Behind the front of a robot vacuum's bumper sit infrared emitters and receivers. This part covers them and lets their light through.

Datum: the bumper's centre at floor level, x rearward, z up; mm.

- The bumper's skin has radius 175 at z 18 and leans in 1°; the part lies flush with it.
- Its seat is a rebate 1.35 deep, z 31 to 56 at the floor, with half-round ends at x −24.8 on both sides.
- Inside that, an opening goes through the 2.5 wall: z 33.3 to 53.7, half-round ends at x −27.5.
- At the nose, the rebate's top edge has a relief 9 wide and 0.7 high.
- The sensor board's edge stands at radius 170.
- Furniture is struck at 0.3 m/s, but a rib below the window stands 1.4 proud of the skin and meets upright faces first.
- The sensors should not be visible from outside.
- 50,000 a year.

Polycarbonate darkened with infrared-passing dyes lets the sensors' light through, hides the board and stands knocks better than acrylic, so the window is moulded in it. Common black grades won't do, as their carbon black stops infrared too.

A plain 1.3 mm strip would fill the rebate but flex over the 20 mm opening. I add a raised middle that enters the opening and brings the thickness to 2.4 mm. It stays within the bumper's 2.5 mm wall and about 2 mm clear of the board. The thinner edge left round it, some 2.6 mm wide, takes the adhesive. The raised part has 0.4 mm of room above and below, so the outer edge alone places the window.

The ends stop at x −25. There the skin still leans about 8° to the direction of travel, so the whole curved piece draws out of the mould toward the front without slides. The gate goes on the top edge at the nose, where the relief leaves room for its mark.

CAD program (build123d, mm):

```python
"""Window."""

import math
from build123d import *

DRAFT = 0.6  # prism's default; no face of this part uses it
WALL = 2.5
BODY_R = 175
LEAN = 1
SHELL_FOOT = 18
WINDOW_Z, WINDOW_END = (31, 56), -25
WINDOW_LAP, WINDOW_FLANGE = 2.5, 1.3


def tan(angle):
    return math.tan(math.radians(angle))


def polar(r, bearing, about=(0, 0)):
    return about[0] + r * math.cos(math.radians(bearing)), about[1] + r * math.sin(math.radians(bearing))


def skin(z, inset=0):
    """Radius of the side wall at height z."""
    return BODY_R - (z - SHELL_FOOT) * tan(LEAN) - inset


def outline(points, r=0, corners=None):
    """A sketch through the points, with all corners or those numbered rounded to r."""
    anticlockwise = sum(a[0] * b[1] - a[1] * b[0] for a, b in zip(points, points[1:] + points[:1])) > 0
    sketch = Face(Wire.make_polygon(points if anticlockwise else points[::-1]))
    if r:
        chosen = points if corners is None else [points[k] for k in corners]
        sketch = sketch.fillet_2d(r, [v for v in sketch.vertices() if any(math.dist((v.X, v.Y), p) < 1e-6 for p in chosen)])
    return sketch


def link(a, ra, b, rb):
    """A sketch of two circles and the tangents between them."""
    way = math.degrees(math.atan2(b[1] - a[1], b[0] - a[0]))
    off = math.degrees(math.acos((ra - rb) / math.dist(a, b)))
    p, q, r, s = polar(ra, way - off, a), polar(rb, way - off, b), polar(rb, way + off, b), polar(ra, way + off, a)
    return Face(Wire([Edge.make_line(p, q), Edge.make_three_point_arc(q, polar(rb, way, b), r), Edge.make_line(r, s), Edge.make_three_point_arc(s, polar(ra, way + 180, a), p)]))


def prism(sketch, z0, z1, draft=DRAFT):
    """The sketch extruded from z0 to z1, narrowing on its way."""
    way = Vector(0, 0, abs(z1 - z0))
    solid = Solid.extrude_taper(sketch, way, draft) if draft else Solid.extrude(sketch, way)
    return (solid if z1 > z0 else solid.mirror(Plane.XY)).moved(Pos(0, 0, z0))


def along_y(sketch, y0, y1, draft=0):
    """A sketch in (x, z) extruded along y."""
    return prism(sketch, -y0, -y1, draft).moved(Plane.XZ.location)


def turned(profile, r=0, corners=None):
    """A profile in (radius, z) revolved about z."""
    return Solid.revolve(outline(profile, r, corners).moved(Plane.XZ.location), 360, Axis.Z)


def band(z0, z1, outer, inner, flank=0.2):
    """A ring on the side wall between two depths under the skin; it is narrower by flank at each edge on the inner one."""
    return turned([(skin(z0, outer), z0), (skin(z1, outer), z1), (skin(z1 - flank, inner), z1 - flank), (skin(z0 + flank, inner), z0 + flank)])


def round_end(z0, z1, end):
    """Ends a band in a half circle at x = end, on both sides."""
    r = (z1 - z0) / 2 + 0.3
    return along_y(link((-200, (z0 + z1) / 2), r, (end - r, (z0 + z1) / 2), r), -200, 200)


low, high = WINDOW_Z
with BuildPart() as part:
    add(band(low, high, 0, WINDOW_FLANGE, 0.1) & round_end(low, high, WINDOW_END))
    lap = WINDOW_LAP + 0.1
    add(band(low + lap, high - lap, 1, WALL - 0.1, 0.3) & round_end(low + lap + 0.2, high - lap - 0.2, WINDOW_END - lap - 0.2))

result = part.part
```
